The thumb of a robot hand turns on a short steel shaft in the palm's frame. Two equal bearings, one at each end of the frame's boss, must guide that shaft and keep it from sliding.

The boss is aluminium, 8.2 mm long and 12.4 mm across, with a 9 mm H6 bore. The shaft is 5.98 mm. Beyond each end of the boss, 0.6 mm away, is a face that turns with the shaft: a 7.2 mm wheel hub at the front, and an 8 mm washer at the back.

A 15 N push on the outstretched thumb acts some 150 mm in front of the boss. That loads the front bearing with about 380 N across the shaft. The thumb turns through 43°, at no more than 62° a second, with grease. 600 bearings a year.

The load is high for the room: between a 5.98 mm shaft and a 9 mm bore there are 1.5 mm for the whole bearing. Two rings with balls between them would be very thin there. The motion is slow and only part of a turn, so a plain bush of phosphor bronze does better.

The 6 mm bore is 3.95 mm long: 380 N / (6 × 3.95 mm) = 16 MPa. The barrel is 9.015 mm across for a light press into the H6 bore, with a 0.3 mm lead-in. It enters 3.4 mm, so the two bushes leave 1.4 mm between them and their supports stay far apart.

The flange is 11.2 mm across, inside the boss's edge, and covers both turning faces. It is 0.55 mm thick, which leaves 0.05 mm of play at each end. The bush is turned from bar in one clamping.

The part in CadQuery (millimetres):

```python
"""Carrier bush. The front one bears 380 N, which is too much for a ball bearing of this size.

Z = 0 is the face that turns with the shaft; Z runs into the boss, whose end is at Z = 0.6.
"""

import cadquery as cq

TURNED_TIGHT = 0.015  # added to the barrel's diameter, for the press fit
LEAD = 0.3  # lead-in chamfer
CARRIER_BORE = 6
CARRIER_SEAT = 9
CARRIER_BUSH = 4
CARRIER_FLANGE = 11.2
CARRIER_LIP = 0.6
SIDE_PLAY = 0.05

bore, r, flange = CARRIER_BORE / 2, (CARRIER_SEAT + TURNED_TIGHT) / 2, CARRIER_FLANGE / 2
bush = (
    cq.Workplane("XZ")
    .polyline([
        (bore, SIDE_PLAY),
        (flange, SIDE_PLAY),
        (flange, CARRIER_LIP),
        (r, CARRIER_LIP),
        (r, CARRIER_BUSH - LEAD),
        (r - LEAD, CARRIER_BUSH),
        (bore, CARRIER_BUSH),
    ])
    .close()
    .revolve(360, (0, 0), (0, 1))
)

result = bush
```
